- A toothed-belt idler turns inside the foot of a square steel tube; this axle carries it.
- Datum: the tube's middle, z along the axle. Outer faces at z = ±75, walls 5 mm, with reamed 25 mm holes in line.
- Idler: 44 mm wide, with a 20 × 42 × 12 ball bearing flush in each end and a loose spacer between the inner rings.
- A sleeve, 20 bore and 25 outside, fills the far side from the bearing to z = 75.8.
- End washers, 30 mm outside and 8 thick, with 11 mm holes, lie outside both walls.
- The idler must find its own place sideways, 0.8 mm each way, as tubes vary.
- Hands and tools reach the axle only from outside the tube.
- Load: up to 3,000 N from the belt, always upward. The axle stands still.
- 40 a year.

Since nothing can be fitted from inside, the axle is stepped. It enters from the near side, 25 mm thick up to a shoulder at z = −22, where it meets the first bearing. From there it is 20 mm thick through both bearings and the far sleeve.

It is turned from C45 and blackened, with both diameters 0.02 mm under size so that it slides in. Each end has an M10 thread, 20 mm deep. The thin end stops at 74.8, 1 mm short of the sleeve, so the far screw clamps sleeve, rings and spacer against the shoulder and not the tube's walls. The thick end stands 0.8 mm proud of its wall, which leaves the float.

Each bearing passes on 1,500 N, 56.5 mm from the wall's middle. That is 85 N m, or 108 N/mm² in the 20 mm section, without counting the sleeve's help.

The part in FreeCAD (millimetres):

```python
"""Idler axle. It goes in from the near side up to its shoulder; the outer spacer follows from the far side, and both from outside the column."""

import FreeCAD as App
import Part
from FreeCAD import Vector

PITCH = {3: 0.5, 4: 0.7, 5: 0.8, 6: 1, 8: 1.25, 10: 1.5, 16: 2}
LEAD_IN = 0.5  # chamfer on bores and pins
COLUMN = 150
HALF = COLUMN / 2
PULLEY_W = 44
SHAFT_PLAY = 0.02
IDLER_BEARING = (20, 42, 12)
AXLE_TAP = 20
SPACER_D = 25
IDLER_FLOAT = 0.8  # a side, for the tube's scatter: the screws clamp only the axle's own stack, and the idler lines up with the belt
DRAW = 1  # the thin end stops this short of the far sleeve's end, so that its screw clamps the sleeve
AXLE_HALF = HALF + IDLER_FLOAT
UP = Vector(0, 0, 1)
DOWN = Vector(0, 0, -1)


def bore(shape, point, way, d, depth):
    """Plain hole that starts at point on the face which looks along way."""
    return shape.cut(Part.makeCylinder(d / 2, depth, point, way * -1))


def tapped(shape, point, way, d, depth):
    """Blind thread; the core drill goes three pitches deeper and ends in its point."""
    core, deep = d - PITCH[d], depth + 3 * PITCH[d]
    shape = bore(shape, point, way, d, depth)
    shape = bore(shape, point, way, core, deep)
    return shape.cut(Part.makeCone(core / 2, 0, 0.3 * core, point - way * deep, way * -1))


def rod(d, start, end):
    """A round length along Z."""
    return Part.makeCylinder(d / 2, end - start, Vector(0, 0, start))


def rims(shape, z):
    """The circular edges at height z, the smallest first."""
    circles = [e for e in shape.Edges if isinstance(e.Curve, Part.Circle) and abs(e.Curve.Center.z - z) < 1e-4]
    return sorted(circles, key=lambda e: e.Curve.Radius)


axle = rod(SPACER_D - SHAFT_PLAY, -AXLE_HALF, -PULLEY_W / 2)
axle = axle.fuse(rod(IDLER_BEARING[0] - SHAFT_PLAY, -PULLEY_W / 2, AXLE_HALF - DRAW)).removeSplitter()
axle = axle.makeChamfer(2 * LEAD_IN, rims(axle, -AXLE_HALF) + rims(axle, AXLE_HALF - DRAW))
axle = axle.makeChamfer(LEAD_IN, [rims(axle, -PULLEY_W / 2)[-1]])
axle = tapped(axle, Vector(0, 0, AXLE_HALF - DRAW), UP, 10, AXLE_TAP)
axle = tapped(axle, Vector(0, 0, -AXLE_HALF), DOWN, 10, AXLE_TAP)

result = axle
Part.show(result)
```
